- A small moving-coil drive sets the touching force of a measuring probe. This part leads the flux from the end of its magnet out through the coil.
- Datum: the magnet's free end face, z = 0, and its axis.
- Magnet: 14 across, 6 long, magnetised along its axis.
- Coil: 15 inside, from z = -3.5 to 7.5 at rest. It travels ±2 along the axis and drifts up to 0.1 sideways.
- Outside the coil is a steel pot with a bore of 20.
- The force for a given current should hardly change over the travel.
- Inside the coil nothing else stands above the magnet.
- Dry, closed housing at room temperature.
- 450 a year.

Two limits fix the thickness. All the flux of the magnet's end, 154 mm², has to leave through the disc's rim. At 14 across that needs 154 / (14 x pi) = 3.5 mm, or the rim is more crowded than the magnet itself. On the other side, the coil ends at z = 7.5 and moves by 2 each way, so a disc thicker than 5.5 would come out from under it at one end of travel.

I take 4. The disc's middle is then at z = 2, exactly the coil's, and the coil overlaps it by 3.5 at each end. At full travel 1.5 is left.

The diameter matches the magnet and leaves 0.5 to the coil all round, enough for the drift of 0.1.

It is low-carbon free-cutting steel, which conducts flux well and turns cleanly. Discs are parted off from bar, tumbled to take off the burr, and zinc-plated against rust.

The model, in FreeCAD:

```python
"""Pole disc. Here z = 0 is its face away from the magnet; the magnet's end face, the brief's datum, lies at z = -4."""

import FreeCAD as App
import Part
from FreeCAD import Vector

POLE = (14, 4)

d = POLE[0]
span = (-POLE[1], 0)

result = Part.makeCylinder(d / 2, span[1] - span[0], Vector(0, 0, span[0]))
Part.show(result)
```
